A furnace's control cabinet needs one carrier for its switchgear, wired on the bench and then fitted as a unit. Positions are x, z in mm from the carrier's middle.

- Two posts behind it offer M6 threads at (±285, ±165).
- Two rails fix with M4 screws at x -20 and 240, z 62 and -110.
- Two wiring ducts fix with M4 at x -210, 0, 210 on z -30, and at x 70, 140, 210 on z 155.
- A heat sink fixes with M4 at x -238 and -122, z 40 and 150.
- A circuit board stands on four M3 standoffs at x -220 and -120, z -160 and -90.
- The load is about 4 kg. Every device must be exchangeable from the front.
- The carrier must be earthed through the rails.
- It enters through an opening of 650 x 390 mm.
- Dry indoor air; 60 a year.

The carrier must hold some 4 kg, pass a 650 x 390 mm opening and earth itself through bare contact. A flat sheet does this, laser-cut from galvanised DX51D. The zinc protects it without paint, so the rails touch conducting metal.

It measures 600 x 370 mm, which leaves 15 mm from the post screws to the side edges and 20 mm to the top and bottom. Corners are rounded to 4 mm. The sheet is 2 mm thick and has no folds, so both faces stay free for devices and wiring.

Four 6.6 mm holes clear the M6 post screws. Fourteen 5.4 mm holes take self-clinching M4 nuts from behind, so rails, ducts and heat sink come off from the front without a second spanner. Four 4.2 mm holes take clinched standoffs for the board. All the holes are cut in the same laser run as the outline, so no drilling jig is needed.

The model, in CadQuery:

```python
"""Mounting plate, drawn lying flat: y is the brief's z, and the front face lies on z = 0."""

import cadquery as cq

STOUT = 2.0  # thickness of the sheet
SIDES = (-1, 1)
CLEAR = {3: 3.4, 4: 4.5, 5: 5.5, 6: 6.6, 8: 9, 14: 14.5, 16: 17.5}  # clearance holes
CLINCH = {3: (4.2, 6.3, 1.5), 4: (5.4, 7.9, 2), 6: (8.7, 11, 4)}  # shank, body, height
CORNER = 4  # radius of the plate's corners
POST_X = (-90, 480)
PLATE_X = sum(POST_X) / 2
PLATE_W = 600
PLATE_H = 370
PLATE_SCREWS = [(x - PLATE_X, s * 165) for x in POST_X for s in SIDES]
RAIL_X = 110
RAIL_Z = (62, -110)
RAIL_L = 280
DUCTS = {"Wire duct": (0, -30, 480), "Top duct": (140, 155, 200)}  # x, z, length
SINK_X = -180
SINK_Z = 95
SINK_W = 100
BOARD_X = -170
BOARD_Z = -125
BOARD_W = 110
BOARD_H = 80
STANDOFF_D = 4.2
SINK_HOLES = [(s * (SINK_W / 2 + 8), t * 55) for s in SIDES for t in SIDES]
BOARD_HOLES = [(s * (BOARD_W / 2 - 5), t * (BOARD_H / 2 - 5)) for s in SIDES for t in SIDES]
RAIL_SCREWS = [(RAIL_X + s * (RAIL_L / 2 - 10), z) for z in RAIL_Z for s in SIDES]
DUCT_SCREWS = [(x + k * (length / 2 - 30), z) for x, z, length in DUCTS.values() for k in (-1, 0, 1)]
SINK_SCREWS = [(SINK_X + x, SINK_Z + z) for x, z in SINK_HOLES]
MOUNTING_NUTS = RAIL_SCREWS + DUCT_SCREWS + SINK_SCREWS
BOARD_SCREWS = [(BOARD_X + x, BOARD_Z + z) for x, z in BOARD_HOLES]

plate = (
    cq.Workplane("XY")
    .rect(PLATE_W, PLATE_H)
    .extrude(-STOUT)
    .edges("|Z")
    .fillet(CORNER)
    .faces(">Z")
    .workplane(origin=(0, 0, 0))
    .pushPoints(PLATE_SCREWS)
    .hole(CLEAR[6])
    .pushPoints(MOUNTING_NUTS)
    .hole(CLINCH[4][0])
    .pushPoints(BOARD_SCREWS)
    .hole(STANDOFF_D)
)

result = plate
```
